Behind a robot's smoked visor we need a black part that carries the visor and both glowing eyes. 120 a year.

Datum: the head's centre. The dome's outside radius is 163 mm; from 8.5 mm above the centre downward it runs on as a cone that widens at 3 degrees. Its wall is 2.8 mm, but may be 1 thicker or 1.5 thinner. The visor is 2.4 mm thick and must sit flush. The window is cut along an axis that rises 50 degrees. Its right half, square to that axis: (0,14) (38,18) (73,29) (99,33) (121,23) (135,0) (139,-26) (135,-50) (122,-73) (101,-90) (75,-98) (50,-99) (25,-96) (0,-94).

The eyes look 30 degrees to each side and 28 up, outer ends 24 degrees lower. Each has an oval diffuser, 51 x 31 x 2 mm, with its back 156 mm from the centre. Its light board, 73 x 32 mm, has its face at 140 mm, with M3 holes at ±32 mm along the eye. No light may leak beside the eyes.

The visor must be flush, yet the dome's wall varies by 2.5 mm, so the mask can't simply rest on the dome's inside. Its rim laps 6 mm behind the window's edge at 158.7 mm radius. That leaves 1.5 mm for gap-filling adhesive, or 0.5 to 3 mm with the real wall. Dome and visor lie in one nest while it cures, which sets them flush.

On a plain sphere the rim's two lower outer corners would reach 7 mm below the centre, where the dome is already a cone and stands about 0.7 mm further off. With the thinnest wall the adhesive would have to fill 3.7 mm there, 0.7 more than it can. So the rim follows the cone at these corners, which keeps the gap within 3 mm.

Inside the window a raised land at 160.4 mm carries the visor on a 0.2 mm glue line. Both levels are skins 1.8 mm thick, and the rim up to 2.4 at its lower outer corners.

Each eye is an oval tube that leads the light forward, with walls of 3.2 mm, or 1.8 round the diffuser. The diffuser drops into a pocket from the front and rests on a 1.4 mm ledge. Bosses at ±32 mm hold bonded M3 inserts for the board.

Tubes that ended at 144 mm, 4 mm short of their boards, would let light escape all round into the head, where it can shine through the dome's wall beside the eyes. So the tubes run back to 140 mm, where the boards close them.

Tubes at two angles on a spherical skin would need slides in a mould. Black resin prints them in one piece and blocks light without paint.

CAD program (FreeCAD, mm):

```python
"""Eye mask. Its land carries the visor into the window, its rim is bedded behind the dome's wall, and it has a light box for each eye.
While the bed cures, dome and visor lie in one nest, which leaves them flush.
The origin is the head's centre; z runs out along the window's axis, not straight up, and y runs up the window"""

import math

import FreeCAD as App
import Part
from FreeCAD import Vector

SIDES = (1, -1)
BOND = 0.2
BED = 1.5  # two-part polyurethane adhesive against the free side of a formed shell; it fills 0.5 to 3, so the wall may come out 1 thicker or 1.5 thinner
SEAM = 0.4  # gap between two covers
INSERT_HOLE, INSERT_LENGTH = {3: 4, 4: 5}, {3: 4, 4: 6}  # knurled inserts: melted into ABS and nylon, bonded into resin
TAPPING_BOSS = 8
HEAD_R, HEAD_DRAFT = 163, 3
HEAD_WALL, VISOR_WALL = 2.8, 2.4  # means, from 6 and 3 mm sheet
BEDDED_R = HEAD_R - HEAD_WALL - BED
FACE_TILT = 50  # the visor and its window are trimmed along an axis that rises so much
VISOR_EDGE = [(0, 14), (38, 18), (73, 29), (99, 33), (121, 23), (135, 0), (139, -26), (135, -50), (122, -73), (101, -90), (75, -98), (50, -99), (25, -96), (0, -94)]
MASK_LAP, MASK_WALL = 6, 1.8
EYE_L, EYE_W, EYE_AZIMUTH, EYE_ELEVATION, EYE_SLANT = 51, 31, 30, 28, 24
DIFFUSER_R = 156
EYE_BOARD_R = 140  # tubes and bosses end on the boards, which close the tubes
LIGHT_HOLES = [(side * 32, 0) for side in SIDES]


def pillars(points, d, start, end, plane):
    """Round pillars, or holes, from start to end along the plane's normal."""
    return [Part.makeCylinder(d / 2, end - start, Vector(x, y, start)).transformed(plane.toMatrix()) for x, y in points]


def mirrored(right):
    """A closed row of points from its right half, which runs from top to bottom."""
    return [*right, *((-x, *rest) for x, *rest in right[::-1] if x)]


THROUGH = 200
X, Z = Vector(1, 0, 0), Vector(0, 0, 1)
FACE = App.Rotation(X, 90 - FACE_TILT)
EYES = [App.Rotation(Z, side * EYE_AZIMUTH) * App.Rotation(X, 90 - EYE_ELEVATION) * App.Rotation(Z, -side * EYE_SLANT) for side in SIDES]


def visor_outline(grow=0.0):
    curve = Part.BSplineCurve()
    curve.interpolate(Points=[Vector(x, y, 0) for x, y in mirrored(VISOR_EDGE)[::-1]], PeriodicFlag=True)
    outline = Part.Face(Part.Wire([curve.toShape()]))
    return outline.makeOffset2D(grow) if grow else outline


def ball_solid(radius):
    """A sphere with its seam to the rear, away from what is cut from it."""
    ball = Part.makeSphere(radius)
    ball.Placement = App.Placement(Vector(), App.Rotation(Vector(0, 0, -1), Vector(-1, 0, 0), Vector(0, 1, 0), "ZXY"))
    return ball


def dome_body(radius):
    """The dome's sphere with the cone on which it runs on downward, turned to the window's axis."""
    def on_crown(angle):
        return Vector(radius * math.cos(math.radians(angle)), 0, radius * math.sin(math.radians(angle)))

    foot, top = on_crown(HEAD_DRAFT), Vector(0, 0, radius)
    crown = Part.Arc(foot, on_crown((HEAD_DRAFT + 90) / 2), top).toShape()
    sides = Part.makePolygon([top, Vector(0, 0, -radius), foot + on_crown(HEAD_DRAFT - 90), foot])
    body = Part.Face(Part.Wire([crown, *sides.Edges])).revolve(Vector(), Z, 360)
    return body.transformed(App.Placement(Vector(), FACE.inverted()).toMatrix())


def behind_visor(grow, radius):
    return visor_outline(grow).extrude(Z * THROUGH).common(ball_solid(radius))


def eye_opening(eye, start, grow):
    ellipse = Part.Ellipse(Vector(0, 0, start), EYE_L / 2 + grow, EYE_W / 2 + grow)
    opening = Part.Face(Part.Wire([ellipse.toShape()])).extrude(Z * 30)
    return opening.transformed(eye.toMatrix())


land = HEAD_R - VISOR_WALL - BOND
eyes = [App.Placement(Vector(), FACE.inverted() * eye) for eye in EYES]

room = ball_solid(BEDDED_R - MASK_WALL)
room = room.fuse(behind_visor(-2 * SEAM - MASK_WALL, land - MASK_WALL))
for eye in eyes:
    room = room.cut(eye_opening(eye, EYE_BOARD_R, 2))
    for boss in pillars(LIGHT_HOLES, TAPPING_BOSS, EYE_BOARD_R, THROUGH, eye):
        room = room.cut(boss)

mask = dome_body(BEDDED_R)  # the rim's lower corners lie behind the dome's cone
mask = mask.fuse(behind_visor(-2 * SEAM, land))
mask = mask.common(visor_outline(MASK_LAP).extrude(Z * THROUGH))
mask = mask.cut(room)
for eye in eyes:
    for start, grow in ((DIFFUSER_R, BOND), (EYE_BOARD_R, -1.2)):
        mask = mask.cut(eye_opening(eye, start, grow))
    for hole in pillars(LIGHT_HOLES, INSERT_HOLE[3] + BOND, EYE_BOARD_R, EYE_BOARD_R + 2 * INSERT_LENGTH[3], eye):
        mask = mask.cut(hole)

result = mask
Part.show(result)
```
